An organ's tone controls sit in a top panel between a cheek at y 95 and the upper keys at y −154 (mm; x back from the lower key fronts, z up from the stand). It rests in front on a rail at x 143, z 105.5, is held by 4 mm shoulder screws in the cheek at x 194/352, z 107, and takes a floor screw at 250,−161, z 10.2. A lid covers it from x 274 back, its front edge at z 130.5. Its circuit board hangs 12 mm below the top face on nine points (171,37; 171,−41; 171,−116; x 262/352 with y 80/−11/−127). Through it pass seven 6 mm shafts (x 158/184/210 with y 75/50; 236,62.5), a toggle (210,28), seven 9 mm buttons (x 158, every 25 from y 21) and nine 4 x 2 levers sweeping x 292 to 337, every 16.5 from y −3; a drawbar guide bolts on top at x 284.5/344.5, y −27.75/−110.25. 600 yearly.

All the controls are soldered to one board, so one sheet should position that board, the openings and the drawbar guide. I use 1.2 mm DC01 steel, laser cut in one setting, then bent and powder coated.

Thirteen 4.2 mm holes take clinched posts: nine hang the board below and four hold the guide above. Shafts get 7 mm holes and buttons 10 mm, leaving 0.5 mm all round. The lever slots are 53 x 4 mm, so a lever stops 2 mm short of either end and has 1 mm at each side.

The top lies at z 130, half a millimetre under the lid's front edge, and runs back to x 360. Its front leans back under the top, 30° from the vertical, down to the rail. Two 31 mm skirts stiffen the sides. The one at the cheek has slots that slide 12 mm back onto the shoulder screws. The other carries a 30 mm wide leg down to the floor, where a single screw locks the panel.

CAD program (CadQuery, mm):

```python
"""Control panel."""

from math import cos, radians, sin, tan
import cadquery as cq

T, R = 1.2, 1.2  # thickness, inside radius
BEND = T + R
FLANGE = 15
M3_CLINCH = 4.2
BASS_END = 95  # inner face of the cheek
PAN_Z = 9
FLOOR_Z = PAN_Z + T
RAIL_TOP = 105.5
FASCIA_X = 274
PANEL_RAKE, PANEL_SKIRT, PANEL_SCREW_DROP, PANEL_GAP = 30, 31, 23, 1
LEG_X, LEG_WIDTH = 250, 30
SHOULDER_D, PANEL_SLIDE = 4, 12  # a panel with a leg slides back onto two shoulder screws in the cheek
CONTROL_Z = 130
CONTROL_KNOBS = [(x, y) for x in (158, 184, 210) for y in (75, 50)] + [(236, 62.5)]
CONTROL_TOGGLE = (210, 28)
BUTTONS = [(158, 21 - 25 * n) for n in range(7)]
SHAFT_D = 6
BUTTON_D = 9
TOGGLE_HOLE = 5.5
DRAWBAR_PITCH = 16.5
DRAWBAR_Y = [-3 - DRAWBAR_PITCH * n for n in range(9)]
STROKE = 45
STEM_LENGTH = 64
LEVER = (4, 2)
LEVER_IN = FASCIA_X - 1 + STEM_LENGTH
SLIDER_X = LEVER_IN - STROKE / 2
GUIDE_POSTS = [(SLIDER_X + x * 30, DRAWBAR_Y[4] + y * 2.5 * DRAWBAR_PITCH) for x in (-1, 1) for y in (-1, 1)]
CONTROL_POSTS = [(171, 37), (171, -41), (171, -116), *((x, y) for x in (262, 352) for y in (80, -11, -127))]

front, rear, top = 129, 360, CONTROL_Z
keys_y, cheek_y, ledge = -154 + PANEL_GAP, BASS_END, RAIL_TOP
width = cheek_y - keys_y
rake, bottom = tan(radians(PANEL_RAKE)), top - PANEL_SKIRT
nose = front + BEND * tan(radians(45 + PANEL_RAKE / 2)) + 1
drop, step = top - ledge, front + 38 + PANEL_SLIDE

# A top with two skirts
panel = (
    cq.Workplane("XY", origin=(nose, keys_y, bottom))
    .box(rear - nose, width, PANEL_SKIRT, centered=False)
    .edges("|X and >Z").fillet(BEND)
)
inside = (
    cq.Workplane("XY", origin=(nose, keys_y + T, bottom))
    .box(rear - nose, width - 2 * T, PANEL_SKIRT - T, centered=False)
    .edges("|X and >Z").fillet(R)
)
panel = panel.cut(inside)

# the skirts follow the front and step over the ledge
relief = (
    cq.Workplane("XZ")
    .polyline([
        (nose, top - BEND - 2),
        (nose + rake * (drop - BEND - 2), ledge),
        (step, ledge),
        (step, bottom - 1),
        (nose, bottom - 1),
    ])
    .close()
    .extrude(200, both=True)
)
panel = panel.cut(relief)

# Raked front
fold_x = front + T * tan(radians(45 + PANEL_RAKE / 2))
foot_x = front + rake * drop
raked_front = (
    cq.Workplane("XZ", origin=(0, cheek_y - BEND, 0))
    .polyline([
        (nose + 5, top),
        (front, top),
        (foot_x, ledge),
        (foot_x + T * cos(radians(PANEL_RAKE)), ledge + T * sin(radians(PANEL_RAKE))),
        (fold_x, top - T),
        (nose + 5, top - T),
    ])
    .close()
    .extrude(width - 2 * BEND)
    .edges("|Y")
    .edges(cq.selectors.NearestToPointSelector((fold_x, (keys_y + cheek_y) / 2, top - T)))
    .fillet(R)
    .edges("|Y")
    .edges(cq.selectors.NearestToPointSelector((front, (keys_y + cheek_y) / 2, top)))
    .fillet(BEND)
)
panel = panel.union(raked_front)

# The skirt at the keys runs down to the pan as a leg
leg = (
    cq.Workplane("YZ", origin=(LEG_X, 0, 0))
    .polyline([
        (keys_y, bottom),
        (keys_y, FLOOR_Z + T),
        (keys_y - FLANGE, FLOOR_Z + T),
        (keys_y - FLANGE, FLOOR_Z),
        (keys_y + T, FLOOR_Z),
        (keys_y + T, bottom),
    ])
    .close()
    .extrude(LEG_WIDTH / 2, both=True)
    .edges("|X")
    .edges(cq.selectors.NearestToPointSelector((LEG_X, keys_y, FLOOR_Z + T)))
    .fillet(R)
    .edges("|X")
    .edges(cq.selectors.NearestToPointSelector((LEG_X, keys_y + T, FLOOR_Z)))
    .fillet(BEND)
    .copyWorkplane(cq.Workplane("XY", origin=(LEG_X, keys_y - 8, FLOOR_Z + T)))
    .hole(M3_CLINCH, T)
)
panel = panel.union(leg)

# bayonet slots for the shoulder screws
half = SHOULDER_D / 2 + 0.2
z = top - PANEL_SCREW_DROP
for x in (front + 65, rear - 8):
    slot = (
        cq.Workplane("XZ", origin=(0, cheek_y, 0))
        .polyline([
            (x - half - 0.5, z - half),
            (x + PANEL_SLIDE - 3, z - half),
            (x + PANEL_SLIDE - 3, bottom),
            (x + PANEL_SLIDE + 3, bottom),
            (x + PANEL_SLIDE + 3, z + half),
            (x - half - 0.5, z + half),
        ])
        .close()
        .extrude(T, both=True)
    )
    panel = panel.cut(slot)

# Holes for the controls
panel = (
    panel.copyWorkplane(cq.Workplane("XY", origin=(0, 0, CONTROL_Z)))
    .pushPoints(CONTROL_KNOBS).hole(SHAFT_D + 1, T)
    .pushPoints([CONTROL_TOGGLE]).hole(TOGGLE_HOLE, T)
    .pushPoints(BUTTONS).hole(BUTTON_D + 1, T)
    .pushPoints(CONTROL_POSTS + GUIDE_POSTS).hole(M3_CLINCH, T)
)

# for the sliders' levers
lever_slots = (
    cq.Workplane("XY", origin=(0, 0, CONTROL_Z))
    .pushPoints([(SLIDER_X, y) for y in DRAWBAR_Y])
    .slot2D(STROKE + LEVER[0] + LEVER[1] + 2, LEVER[1] + 2)
    .extrude(-T)
)
panel = panel.cut(lever_slots)

result = panel
```
